This is the fixed half of a drone arm's folding joint; we need 1,800 a year. The datum is the middle of the joint's face, with distances running inward along the arm.

- Arm tube: 40 mm outside, its end at 14. A 6 mm cross pin goes through level at 44.
- Outer half: a 54 mm barrel, folding 115° about an upright 6 x 28 pin, 18.5 to one side. Its fork is open by 15.2.
- Locking sleeve: M56 x 1.5 thread from 12 to 22.5, bore 54.08 ahead of it, mouth of 56.4 bore ending at 28. A 53 x 2 O-ring brakes it.
- A 21 x 10 plug is drawn through the middle.
- On one arm, a 46 mm clamp ring, 12 wide, sits at 73.

The rotor lifts with 275 N, 522 outside the face. Spray gets everywhere.

Nearly every surface is round about the arm's axis, so the half is turned from 6061-T6 bar; milling then adds the knuckle and its reliefs. It is anodised against the spray.

The face and the sleeve carry the bending, and the pin only guides. So the 54 mm face stays whole except where the other half swings in, 10.6 mm deep. The tongue is 15 mm high, 0.2 less than the fork. Beyond the pin the edge slopes back by half the fold angle, which makes the folded stop.

The thread runs from 14 to 24, and behind it a groove 53 mm in diameter squeezes the O-ring by 0.3 mm.

The tube socket is 40.3 mm, for glue, and reaches back to 83. Its wall is 2.85 mm: at the far end 275 x 0.605 = 166 N m gives 42 MPa, even without the tube's help. The 24 mm bore passes the plug, whose diagonal is 23.3 mm.

CAD program (CadQuery, mm):

```python
"""Inner hinge half."""

import math
import cadquery as cq


def tan(angle):
    return math.tan(math.radians(angle))


LEAD_IN = 0.5
GLUE_PLAY = 0.1
FOLD_ANGLE = 115  # as far as an arm goes before it lies against the next
TUBE_SEAT = 40.3
TUBE_STOP = 14  # from the joint's face to each tube's end
INNER_L, HALF_D = 83, 46
BARREL_D, HINGE_BORE, HINGE_MOUTH, HINGE_FUNNEL = 54, 24, 1.2, 2
LOCK_D = 56
LOCK_FROM = 14
LOCK_TO = 24
LOCK_COLLAR = 30
LOCK_RING_D = 53
LOCK_GROOVE_W = 3
SLEEVE_D = 64
PIVOT_Y, PIVOT_D, PIVOT_L = 18.5, 6, 28
KNUCKLE_R, TONGUE_W, FORK_W = 6, 15, 15.2
RELIEF_Y, POCKET_Y, RELIEF_DEPTH, RELIEF_CORNER = 15, 9, 10.6, 3
CROSS_PIN_D = 6
CROSS_PIN_X = -44

CROSS_PIN_HOLE = CROSS_PIN_D + GLUE_PLAY


def hinge_outside():
    """(radius, distance from the joint's face), from the tube's end to the knuckle's tip."""
    r, barrel, lock = HALF_D / 2, BARREL_D / 2, LOCK_D / 2
    return [
        (r - 1, INNER_L),
        (r, INNER_L - 1),
        (r, LOCK_COLLAR),
        (lock - LEAD_IN, LOCK_COLLAR),
        (lock, LOCK_COLLAR - LEAD_IN),
        (lock, LOCK_FROM + lock - barrel),
        (barrel, LOCK_FROM),
        (barrel, -KNUCKLE_R),
    ]


def hinge_inside():
    """The way for the loom is chamfered at both ends."""
    seat, r = TUBE_SEAT / 2, HINGE_BORE / 2
    return [
        (seat + LEAD_IN, INNER_L),
        (seat, INNER_L - LEAD_IN),
        (seat, TUBE_STOP),
        (r + HINGE_FUNNEL, TUBE_STOP),
        (r, TUBE_STOP - HINGE_FUNNEL),
        (r, HINGE_MOUTH),
        (r + HINGE_MOUTH, 0),
        (r + HINGE_MOUTH, -KNUCKLE_R),
    ]


def hinge_relief():
    """What is sunk behind the joint's face for the other half to swing in. The rest of the face bears."""
    play = (FORK_W - TONGUE_W) / 2
    low, high = FORK_W / 2 - play, PIVOT_L / 2 + play
    pocket_y, pocket_z = POCKET_Y + BARREL_D / 2, (low + high) / 2
    swing = (
        cq.Workplane("YZ")
        .center(RELIEF_Y + BARREL_D / 2, 0)
        .rect(BARREL_D, SLEEVE_D)
        .extrude(-RELIEF_DEPTH)
    )
    knuckle = (
        cq.Workplane("YZ")
        .center(PIVOT_Y, 0)
        .rect(2 * KNUCKLE_R, TONGUE_W)
        .extrude(-RELIEF_DEPTH)
    )
    return (
        cq.Workplane("YZ")
        .pushPoints([(pocket_y, pocket_z), (pocket_y, -pocket_z)])
        .rect(BARREL_D, high - low)
        .extrude(-RELIEF_DEPTH)
        .edges("|X and <Y")
        .fillet(RELIEF_CORNER)
        .union(swing)
        .cut(knuckle)
    )


far = SLEEVE_D
blank = (
    cq.Workplane("XY")
    .polyline([(-x, r) for r, x in hinge_outside() + hinge_inside()[::-1]])
    .close()
    .revolve(360, (0, 0), (1, 0))
)

stop_y = PIVOT_Y + RELIEF_DEPTH / tan(FOLD_ANGLE / 2)
knuckle = cq.Workplane("XY").center(0, PIVOT_Y).circle(KNUCKLE_R).extrude(TONGUE_W / 2, both=True)
waste = (
    cq.Workplane("XY")
    .polyline([
        (0, -far),
        (0, stop_y),
        (-RELIEF_DEPTH, stop_y),
        (-(far - PIVOT_Y) * tan(FOLD_ANGLE / 2), far),
        (far, far),
        (far, -far),
    ])
    .close()
    .extrude(far, both=True)
    .cut(knuckle)
)

lock_groove = (
    cq.Workplane("YZ", origin=(-LOCK_TO - LOCK_GROOVE_W, 0, 0))
    .circle(far / 2)
    .circle(LOCK_RING_D / 2)
    .extrude(LOCK_GROOVE_W)
)
pivot_hole = cq.Workplane("XY").center(0, PIVOT_Y).circle(PIVOT_D / 2).extrude(far, both=True)
cross_pin_hole = cq.Workplane("XZ").center(CROSS_PIN_X, 0).circle(CROSS_PIN_HOLE / 2).extrude(far, both=True)

result = (
    blank
    .cut(waste)
    .cut(hinge_relief())
    .cut(lock_groove)
    .cut(pivot_hole)
    .cut(cross_pin_hole)
)
```
